Two polycarbonate plates of a gel cassette turn 180 degrees about this pin, which must never come out in use. On its axis lie three knuckles with 2.6 mm bores and 4.8 mm outside diameter: a 7 mm tongue of one plate between two 4.5 mm lugs of the other, with gaps of 0.25 mm. Measured from the tongue's middle the lugs end 8.25 mm out at the axis, and their flanks lean outward 2 degrees toward the plate. Foam in the cassette loads each pin with about 5 N across its axis, in salty buffer with alcohol at 4 to 60 °C, and both plates must stay free to turn; 12,000 are needed a year.

Metal pins would corrode or cost more, and the load is tiny: 5 / (2 x 4.5) = 0.6 MPa in double shear. Acetal rod is enough, runs well on polycarbonate and can be headed with heat.

The rod is 2.4 in diameter, which leaves 0.2 of play in the bores. After it is pushed through, both ends are staked into rounded heads, 3.8 across and 1 high. The heads are too wide for the 2.6 bores but stay within the 4.8 knuckles. Each takes up a little over 2 mm of rod, so the blank is cut longer by that much at each end.

The distance between the heads is 16.88. The lugs measure 16.5 at the axis and about 16.63 where a head's edge meets their leaning flanks, so 0.25 of end play remains at the tightest place. Staking must stop there, or the heads would clamp the lugs.

The model, in OpenSCAD:

```openscad
// Hinge pin. A length of rod along z, heat-staked outside both lugs of the fork and free to turn in all three knuckles.

$fn = 96;

TONGUE_W = 7;
FORK_W = 4.5;
KNUCKLE_PLAY = 0.25;
KNUCKLE_DRAFT = 2;
FORK_PITCH = TONGUE_W + FORK_W + 2 * KNUCKLE_PLAY;
HINGE_PIN_D = 2.4;
HINGE_HEAD_D = 3.8;
HINGE_HEAD_H = 1;
HINGE_GRIP = FORK_PITCH + FORK_W + KNUCKLE_PLAY + HINGE_HEAD_D * tan(KNUCKLE_DRAFT);
STAKE_R = 0.7;

module head() {
    rotate_extrude()
        polygon(concat(
            [[0, 0], [HINGE_HEAD_D / 2, 0]],
            [for (a = [0 : 3.75 : 90])
                [HINGE_HEAD_D / 2 - STAKE_R + STAKE_R * cos(a),
                 HINGE_HEAD_H - STAKE_R + STAKE_R * sin(a)]],
            [[0, HINGE_HEAD_H]]
        ));
}

module pin() {
    for (side = [0, 1])
        mirror([0, 0, side])
            translate([0, 0, HINGE_GRIP / 2])
                head();
    // the rod runs half a head deep into each head
    cylinder(d = HINGE_PIN_D, h = HINGE_GRIP + HINGE_HEAD_H, center = true);
}

pin();
```
